- One rib of a drone's outer wing: it keeps the skins to their section and passes their air load to the spar.
- Datum: spar axis, 12 mm above the chord plane; x aft.
- Section: chord 216 mm from x −63, 15 % thick, camber 5 % at 30 % chord, each side thickened by up to 1.3 mm toward the tail.
- Skins: upper 0.8 mm, lower 1.0 mm. A tape inside the nose reaches 9 mm behind the leading edge.
- Spar tube: 21.8 mm outside. A closing spar's front face stands at x 96.
- Four stringers, 3 wide and 7 high, run under the upper skin at x −13, 15, 42 and 69.
- A 2.5 mm lead passes at x 27, 4 mm below the spar axis.
- Load: about 40 N of lift at 4 g.
- 120 a year, for left and right wings alike.

Forty newtons over a rib this size is little, so weight and fit decide. Plywood 3 mm thick bonds well to tube and skin, and the laser cuts outline, holes and notches in one pass. The same flat plate fits the other wing.

The outline lies inside the skins by a 0.1 mm glue line plus 0.08 mm, and by about 0.3 mm at its front end, where a formed sheet varies more. The rib starts 12 mm behind the leading edge, 3 mm clear of the tape. It ends 0.1 mm ahead of the closing spar, which is glued to it.

The spar's hole is 22 mm, again 0.1 mm of glue all round. Stringer notches are 3.2 mm wide and let the stringers lie directly under the skin, so they stiffen it between ribs. An 11 mm hole passes the lead. The varnish leaves the bonding edges bare.

CAD program (CadQuery, mm):

```python
"""Outer rib 6.

x runs aft and y up from a point on the chord plane 1035 mm ahead of the spar: the spar's axis, the brief's datum, is at x 1035, y 12.
"""

import math
import cadquery as cq

WING_WALL = 0.8
SKIN = 1.0
EDGE = 1.3
GLUE, SNUG, SLACK = 0.1, 0.08, 0.3  # bond line, and what is added to it against the free side of a skin: at a seat, and elsewhere
NOSE_LAP = 9
WING_JOINT = 720
WING_TIP = 1800
HALF_SPAN = 1960
WING = [(0, 916, 1216, 0.15, 0), (WING_JOINT, 916, 1216, 0.15, 0), (830, 944, 1202, 0.15, 0), (920, 960, 1188, 0.15, 0), (1300, 978, 1188, 0.15, 0),
        (1740, 1000, 1188, 0.15, 0), (WING_TIP, 1003, 1185, 0.145, 0), (1870, 1009, 1168, 0.13, 3), (1920, 1017, 1142, 0.115, 8), (1948, 1028, 1116, 0.1, 12),
        (HALF_SPAN, 1042, 1096, 0.08, 14)]
CAMBER = 1 / 3
CAMBER_AT = 0.3
SPAR_X = 1035
SPAR_Z = 12


def smooth(rows, s):
    """The row at s, on curves that pass through the given rows and never overshoot them."""
    k = min(max(sum(r[0] <= s for r in rows) - 1, 0), len(rows) - 2)
    rate = lambda i: [(v - u) / (rows[i + 1][0] - rows[i][0]) for u, v in zip(rows[i], rows[i + 1])]
    slope = lambda i: rate(0) if i == 0 else rate(i - 1) if i == len(rows) - 1 else [2 * p * q / (p + q) if p * q > 0 else 0 for p, q in zip(rate(i - 1), rate(i))]
    h = rows[k + 1][0] - rows[k][0]
    t = (s - rows[k][0]) / h
    return [(1 + 2 * t) * (1 - t) ** 2 * a + t * (1 - t) ** 2 * h * p + t * t * (3 - 2 * t) * b + t * t * (t - 1) * h * q for a, b, p, q in zip(rows[k], rows[k + 1], slope(k), slope(k + 1))]


def foil(rows, camber=0.0, wall=SKIN, edge=EDGE):
    """One side of an aerofoil: (place along the span, station, distance from the chord plane) for t from nose to tail."""

    def skin(s, t):
        _, le, te, thick, _ = smooth(rows, s)
        u = t * t
        half = 5 * thick * (0.2969 * t - 0.126 * u - 0.3516 * u ** 2 + 0.2843 * u ** 3 - 0.1036 * u ** 4)  # NACA four-digit
        mean = camber * thick * (1 - ((u - CAMBER_AT) / (CAMBER_AT if u < CAMBER_AT else 1 - CAMBER_AT)) ** 2)
        return s, le + (te - le) * u, (te - le) * (half + mean) + edge * u

    def chord(s):
        _, le, te, _, _ = smooth(rows, s)
        return te - le

    skin.chord, skin.wall, skin.lip = chord, wall, edge - 0.3  # the sheet gathers to a lip at the edge
    return skin


def under(skin, s, t, depth):
    """The point of the section at s that lies depth under the skin."""
    at, tt = s, min(max(t, 0.004), 0.996)
    for _ in range(5 if depth else 1):
        a = [v - u for u, v in zip(skin(at - 0.25, tt), skin(at + 0.25, tt))]
        b = [v - u for u, v in zip(skin(at, tt - 0.003), skin(at, tt + 0.003))]
        n = (a[1] * b[2] - a[2] * b[1], a[2] * b[0] - a[0] * b[2], a[0] * b[1] - a[1] * b[0])
        p = [c - depth * v / math.hypot(*n) for c, v in zip(skin(at, t), n)]
        at += s - p[0]
    return p[1], p[2]


def contour(skin, s, depth=0.0, slack=(0, 0), count=20):
    """Points of a half section. An aerofoil's room ends short of its tail; slack thickens the bond line at its nose, and behind it."""
    nose, flank = slack
    end = math.sqrt(1 - (depth + (depth > 0) * (skin.lip - skin.wall) + 12 * max(depth + flank - skin.wall, 0)) / skin.chord(s))
    return [under(skin, s, end * k / count, depth + nose + (flank - nose) * min(max(k - 4, 0) / 3, 1)) for k in range(count + 1)]


def whole_section(one, other, s, depth, slack=(0, 0)):
    thicker = other.wall - one.wall
    a, b = contour(one, s, depth, slack), [(x, -h) for x, h in contour(other, s, depth + thicker, slack)]
    a[0] = b[0] = ((a[0][0] + b[0][0]) / 2, 0)
    a[1:], b[1:] = [(x, max(h, 0.1)) for x, h in a[1:]], [(x, min(h, -0.1)) for x, h in b[1:]]
    return (
        cq.Workplane("XY")
        .spline(a, parameters=list(range(len(a))))
        .lineTo(*b[-1])
        .spline(b[::-1], parameters=list(range(len(b))))
        .wire()
    )


WING_TOP = foil(WING, CAMBER, WING_WALL)
OUTER_SKINS = (WING_TOP, foil(WING, -CAMBER))  # a panel's upper and lower skin


def solve(f, a, b):
    """Where f changes its sign between a and b."""
    for _ in range(24):
        a, b = ((a + b) / 2, b) if f(a) * f((a + b) / 2) > 0 else (a, (a + b) / 2)
    return a


def height(skin, s, x, depth=0.0):
    """A section's distance from the parting at x."""
    return under(skin, s, solve(lambda t: under(skin, s, t, depth)[0] - x, 0, 1), depth)[1]


FIT = 2 * GLUE  # a bonded seat is this much wider than what sits in it
RIB = 3
OUTER_SPAR = (21.8, 1.8)
STRINGER_X, STRINGER_H = (1022, 1050, 1077, 1104), 7  # under the upper skins
LEAD_WAY_AT = (1064, 8)
OUTER_RIB_Y = (WING_JOINT + 0.5 + RIB, 752, 840, 930, 1040, 1155, 1295, 1430, 1565, 1733)
FLAP = 46
COVE = 8
AILERON_X = 1188 - FLAP


def stringer_top(y, x):
    skin = OUTER_SKINS[0]
    return min(height(skin, y, x + k * RIB / 2, skin.wall + GLUE + SNUG / 2) for k in (-1, 1))


def rib(one, other, s, end, holes=(), slack=(SNUG, SLACK), stringers=()):
    """A rib inside the skins from behind the nose tape to station end, with round holes (x, z, d) and notches for stringers"""
    start = one(s, 0)[1] + NOSE_LAP + 3
    body = whole_section(one, other, s, one.wall + GLUE, slack).extrude(RIB)
    body = body.intersect(
        cq.Workplane("XY").box(end - start, 100, RIB, centered=(False, True, False)).translate((start, 0, 0))
    )
    for x, z, d in holes:
        body = body.cut(cq.Workplane("XY").moveTo(x, z).circle(d / 2).extrude(RIB))
    for x in stringers:
        notch = cq.Workplane("XY").box(RIB + FIT, 20, RIB, centered=(True, False, False))
        body = body.cut(notch.translate((x, stringer_top(s, x) - STRINGER_H - GLUE, 0)))
    return body


k = 6

y = OUTER_RIB_Y[k - 1]
holes = [(SPAR_X, SPAR_Z, OUTER_SPAR[0] + FIT), (*LEAD_WAY_AT, 11)]
end = AILERON_X - COVE - RIB - GLUE

result = rib(*OUTER_SKINS, y, end, holes, (SLACK, SNUG), STRINGER_X)
```
